The cabinet's four doors and two hinged roof ends are held open by flat stainless links. Every link has a pivot at each end, and one pin should do for all twelve pivots: 18,000 a year.

At each pivot two flat sheets lie on each other, a 3.04 mm link on a second sheet of 3.04 or 2.66 mm. Holes and slots are 10.3 mm wide. The sheets must turn freely, with 0.5 to 1.5 mm of total play along the pin. At some pivots the pin also slides up to 370 mm along a slot, metal on metal and without grease. It has to stay in place when the doors are slammed, and come out for repair.

The worst load is a 20 m/s wind square on an open door: 250 Pa × 1.23 m² × 0.54 m / 0.103 m = 1.6 kN across the pin. Rain and road salt reach it.

The pin has to turn and slide dry against stainless steel. A stainless pin could gall there, so this one is phosphor bronze, which also stands rain and salt without a coating.

The shank is 10 mm in diameter, for 0.3 mm of play in the holes. In single shear the wind load gives 1,600 / 78.5 = 20 MPa. From the head to the clip is 6.9 mm. The sheets add up to 6.1 or 5.7 mm, which leaves 0.8 or 1.2 mm of play, so one length serves every pivot.

A 16 mm head, 3 mm thick, can't pass the 10.3 mm slots. At the other end an 8 mm groove, 1.05 mm wide, takes a standard E-clip, which can be pulled off for repair. The groove lies beyond the sheets, so the load crosses the full shank.

At 18,000 a year the pin is headed from wire and its groove rolled, with hardly any waste.

The part in CadQuery (millimetres):

```python
"""Clevis pin."""

import cadquery as cq

PIN_D = 10
PIN_GRIP = 6.9
PIN_HEAD, PIN_GROOVE, PIN_END = (16, 3), (8, 1.05), 3

size = 0.5  # chamfer on the outer corners

grip = PIN_GRIP
start = -grip - PIN_END
head_d, head_top = PIN_HEAD
groove_d, groove_width = PIN_GROOVE

# The profile in (radius, z)
pin = (
    cq.Workplane("XZ")
    .moveTo(0, start)
    .lineTo(PIN_D / 2 - size, start)
    .lineTo(PIN_D / 2, start + size)
    .lineTo(PIN_D / 2, -grip - groove_width)
    .lineTo(groove_d / 2, -grip - groove_width)  # groove for DIN 6799
    .lineTo(groove_d / 2, -grip)
    .lineTo(PIN_D / 2, -grip)
    .lineTo(PIN_D / 2, 0)
    .lineTo(head_d / 2 - size, 0)
    .lineTo(head_d / 2, size)
    .lineTo(head_d / 2, head_top - size)
    .lineTo(head_d / 2 - size, head_top)
    .lineTo(0, head_top)
    .close()
    .revolve(360, (0, 0, 0), (0, 1, 0))
)

result = pin
```
